Each side of a welding robot's forearm carries a belt drive that needs a cover, and one part should fit both sides. Take the wrist axis, where it meets the flat side face, as datum. The face is round there with a radius of 45 mm, widens to 47.5 above and below the centre line, and ends 344 behind, its two corners there rounded to 22. M4 threads, 7 to 9 deep, stand 52, 208 and 316 behind and 35 up and down. On the axis are a reducer flange 79 across, 7 high with its screw heads, and a pulley 42 across that rises 18. A 33 mm motor pulley, 17 high, sits 160 behind on one side and 255 on the other. The forearm works among spatter, dust and fixtures that it may brush against; 800 a year.

Since the face is symmetrical about its centre line, one dish with room for both pulley positions fits either side. Knocks and spatter rule out thin plastic, so I sand cast it in A356 and machine only the rim and the screw holes.

It is 23 mm high with a 3.5 mm wall, which leaves 19.5 inside and 1.5 over the tallest pulley. At the round end the inner radius is 41.5 at the rim, and even 7 mm up it clears the reducer's flange by 1 mm. The sides lean 7 degrees, so the pattern draws easily. Behind the rear pulley the top ramps down to about 12 mm, which takes bulk off the end nearest the elbow.

The six screws sit in deep wells, their heads only 9 mm above the rim. An M4 x 16 then clamps close to the joint and has 7 mm of thread.

The model, in build123d:

```python
"""Side cover."""

import math
from typing import NamedTuple
from build123d import *

X = Vector(1, 0, 0)
Z = Vector(0, 0, 1)
DRAFT = 1.5
PITCH = {3: 0.5, 4: 0.7, 5: 0.8, 6: 1, 8: 1.25, 10: 1.5}
CLEAR = {3: 3.4, 4: 4.5, 5: 5.5, 6: 6.6, 8: 9, 10: 11}
COUNTERBORE = {3: 6.2, 4: 8, 5: 10, 6: 11, 8: 15, 10: 18}


class Holes(NamedTuple):
    """A pattern of holes in a face, whose normal points out of the metal."""
    face: Plane
    spots: list
    d: float
    depth: float
    kind: str = "through"  # through, blind, tap, tap through, ream, ream blind (to its floor), ream through
    sink: float = 0  # depth of a counterbore
    sink_d: float = 0
    fine: float = 0  # pitch of a fine thread
    proud: float = 0  # how far cast metal stands above the face

    @property
    def pitch(self):
        return self.fine or PITCH[self.d]

    @property
    def places(self):
        return [self.face.location * Pos(u, v) for u, v in self.spots]


def face(at, out, along=X):
    return Plane(at, x_dir=along, z_dir=out)


def polar(radius, angle):
    return radius * math.cos(math.radians(angle)), radius * math.sin(math.radians(angle))


def grid(us, vs):
    return [(u, v) for u in us for v in vs]


FORE_BACK = -345
FORE_HIGH = 47.5
CHEEK_R = 45
FORE_CORNER = 22
COVER_HIGH, COVER_WALL, COVER_DRAFT, COVER_EDGE, COVER_RAMP, COVER_BOSS_R, COVER_SEAT = 23, 3.5, 7, 7, (-280, 9), 7, 9
COVER_SPOTS = grid((-52, -208, -316), (-35, 35))
COVER_HOLES = Holes(face((0, 0, COVER_SEAT + 1), Z), COVER_SPOTS, CLEAR[4], COVER_SEAT + 1, sink=1, sink_d=COUNTERBORE[4], proud=COVER_HIGH - COVER_SEAT)


def outline(corners):
    """A flat shape from its corners (u, v) or (u, v, radius)."""
    shape = Face(Wire.make_polygon([(u, v, 0) for u, v, *_ in corners]))
    for u, v, *radius in corners:
        if radius:
            shape = shape.fillet_2d(radius[0], [shape.vertices().sort_by_distance((u, v, 0))[0]])
    return shape if shape.normal_at().Z > 0 else -shape


def wrapped(r0, r1, apart):
    """Two circles on the u axis, and the tangents between them."""
    angle = math.degrees(math.acos((r0 - r1) / apart))
    (a, b), (c, d) = polar(r0, angle), polar(r1, angle)
    shape = Face(Wire([Edge.make_three_point_arc((a, b), (-r0, 0), (a, -b)), Edge.make_line((a, -b), (apart + c, -d)),
                       Edge.make_three_point_arc((apart + c, -d), (apart + r1, 0), (apart + c, d)), Edge.make_line((apart + c, d), (a, b))]))
    return shape if shape.normal_at().Z > 0 else -shape


def drafted(shape, parting, ahead, back=0, edges=(0, 0), draft=DRAFT):
    """An outline on the parting plane, drawn out with draft to each side, its far edges rounded."""
    flat = parting * shape
    with BuildPart() as block:
        for length, way, radius in ((ahead, parting.z_dir, edges[0]), (back, -parting.z_dir, edges[1])):
            if length:
                extrude(flat if flat.normal_at().dot(way) > 0 else -flat, length, taper=draft)
                if radius:
                    fillet(block.faces().sort_by(Axis(parting.origin, way))[-1].edges(), radius)
    return block.part


def prism(shape, plane, start, end):
    return Solid.extrude(plane.offset(start) * shape, plane.z_dir * (end - start))


def broken(profile):
    """A turned outline (r, z) in which (r, z, c) is a corner with a chamfer."""
    points = []
    for k, (r, z, *chamfer_size) in enumerate(profile):
        for other in (profile[k - 1], profile[(k + 1) % len(profile)]) if chamfer_size else ():
            step = (Vector(*other[:2]) - Vector(r, z)).normalized() * chamfer_size[0]
            points.append((r + step.X, z + step.Y))
        if not chamfer_size:
            points.append((r, z))
    return points


def half_section(profile):
    return Plane.XZ * outline(broken(profile))


def turned(profile, plane=Plane.XY):
    return plane * Solid.revolve(half_section(profile), 360, Axis.Z)


def drilled_depth(holes):
    """How deep the drill's full diameter goes."""
    if holes.kind == "tap":
        return holes.depth + 2 * holes.pitch
    return holes.depth + {"ream": 1, "blind": 0, "ream blind": 0}.get(holes.kind, 0.5)


def drill_size(holes):
    if "tap" in holes.kind:
        return round(holes.d - holes.pitch + 0.01, 1)
    return holes.d - (0.1 if holes.d < 5 else 0.2 if holes.d < 13 else 0.5) if "ream" in holes.kind else holes.d


def drill(*patterns):
    """Cuts patterns of holes in the piece that is being built."""
    for holes in patterns:
        r, core, top = holes.d / 2, drill_size(holes) / 2, holes.proud
        mouth = [(holes.sink_d / 2, top), (holes.sink_d / 2, -holes.sink), (r, -holes.sink)] if holes.sink else [(r, top)]
        if "through" in holes.kind:
            end = [(r, -drilled_depth(holes)), (0, -drilled_depth(holes))]
        else:
            point_angle = 118 if "blind" in holes.kind else 140
            end = [(r, -holes.depth), (core, -holes.depth), (core, -drilled_depth(holes)), (0, -drilled_depth(holes) - core / math.tan(math.radians(point_angle / 2)))]
        with Locations(*holes.places):
            add(turned(list(dict.fromkeys([(0, top), *mouth, *end]))), mode=Mode.SUBTRACT)


def forearm_side(less=0):
    """The forearm's outline from the side: round about the wrist axis, a little higher toward the back."""
    with BuildSketch() as side:
        add(wrapped(CHEEK_R - less, FORE_HIGH - less, -FORE_BACK).rotate(Axis.Z, 180))
        split(bisect_by=Plane.YZ.offset(FORE_BACK + less + 1), keep=Keep.TOP)
        fillet(side.vertices().group_by(Axis.X)[0], FORE_CORNER - less)
    return side.face()


def cover_dish(wall=0):
    """The side cover's outside, or with wall its inside; it ramps down toward the back."""
    high = COVER_HIGH - wall
    with BuildPart() as dish:
        extrude(forearm_side(wall), COVER_HIGH + 2, taper=COVER_DRAFT)
        add(prism(outline([(60, 0), (60, high), (COVER_RAMP[0], high, 120), (FORE_BACK - 5, COVER_RAMP[1] - wall + 2), (FORE_BACK - 5, 0)]), Plane.XZ, -60, 60), mode=Mode.INTERSECT)
        crown = [f for f in dish.faces() if f.normal_at().Z > 0.9]
        fillet([e for f in crown for e in f.edges() if sum(e in g.edges() for g in crown) == 1], COVER_EDGE - wall)
    return dish.part


def cover_room():
    with BuildPart() as room:
        add(cover_dish(COVER_WALL))
        for u, v in COVER_SPOTS:
            boss = wrapped(COVER_BOSS_R + 1, COVER_BOSS_R + 1, 20).rotate(Axis.Z, math.copysign(90, -v)).translate((u, -v))
            add(drafted(boss, face((0, 0, COVER_HIGH), -Z), COVER_HIGH, draft=2.5), mode=Mode.SUBTRACT)
    return room.part


with BuildPart() as cover:
    add(cover_dish())
    add(cover_room(), mode=Mode.SUBTRACT)
    drill(COVER_HOLES)

result = cover.part
```
